A suction cup on a glass lifter must rock so that it lies flat on the pane. This part joins the cup to the ball on its stem.

- Datum: the back face of the cup's plate, flat over 110 mm, with four 9 mm holes at ±22 mm both ways. M8 countersunk screws come through from the glass side and reach 9 mm past the datum.
- Stem: a half ball of 38 mm, its centre 3 mm behind the datum, on a neck of 28 mm. It is fitted from the cup's side. A 5 mm button on the ball's flat ends 0.2 mm short of the datum, and the plate presses on it when the cup is pushed.
- Rocking: 4° every way.
- A coil spring, 38 mm outside and 32 mm inside, pushes on the part from behind, round the neck.
- Room: 20 mm behind the datum.
- Pull or side load: up to 2.8 kN if only two cups hold. Rain and grit; 400 a year.

The ball goes in from the front and the cup's plate closes the seat, so one turned ring does the job. Its seat is 38.1 mm, spherical behind the ball's centre and straight for the 3 mm in front.

The throat is the compromise. At 30.5 mm it clears the 28 mm neck by 1.25 mm, while 4° moves the neck 0.9 mm at the back face. It leaves a ring of about 400 mm² to hold the ball, so 2.8 kN presses with 7 MPa. The spring also still finds a flat seat around it.

I make the ring 16 mm thick, which takes the ball's depth and leaves 1.6 mm of straight throat. At 90 mm across, there is 8 mm of steel between the four M8 threads and the seat and 10 mm outside them. It is S355 bar, turned with its seat, then drilled and tapped, and zinc plated against the rain.

CAD program (CadQuery, mm):

```python
"""Cup flange. The ball's seat; the cup's back plate closes it. The datum, that plate's back face, is at z = 635, and z points to the glass."""

import math
import cadquery as cq


def grid(xs, ys):
    return [(x, y) for x in xs for y in ys]


def both(size):
    return -size, size


CUP_BALL, CUP_THROAT = 38, 30.5
CUP_A = 663
CUP_RUBBER = 14
CUP_BACK = 14
CUP_FLANGE_D, CUP_FLANGE_T = 90, 16
CUP_SCREWS = grid(both(22), both(22))
CUP_FLANGE_A = CUP_A - CUP_RUBBER - CUP_BACK - CUP_FLANGE_T
CUP_BALL_A = CUP_FLANGE_A + CUP_FLANGE_T - 3


def ball_edge(ball, d):
    """Where a ball about the cup's pivot is d across, on the side away from the glass."""
    return d / 2, CUP_BALL_A - math.sqrt(ball**2 - d**2) / 2


CUP_SEAT = CUP_BALL + 0.1

back, front, r = CUP_FLANGE_A, CUP_FLANGE_A + CUP_FLANGE_T, CUP_FLANGE_D / 2

piece = (
    cq.Workplane("XZ")
    .moveTo(CUP_SEAT / 2, front)
    .lineTo(CUP_SEAT / 2, CUP_BALL_A)
    .tangentArcPoint(ball_edge(CUP_SEAT, CUP_THROAT), relative=False)
    .lineTo(CUP_THROAT / 2, back)
    .lineTo(r - 1, back)
    .lineTo(r, back + 1)
    .lineTo(r, front - 1)
    .lineTo(r - 1, front)
    .close()
    .revolve(360, (0, 0, 0), (0, 1, 0))
)
cuts = (
    cq.Workplane("XY", origin=(0, 0, back))
    .pushPoints(CUP_SCREWS)
    .circle(8 / 2)
    .extrude(CUP_FLANGE_T)
)

result = piece.cut(cuts)
```
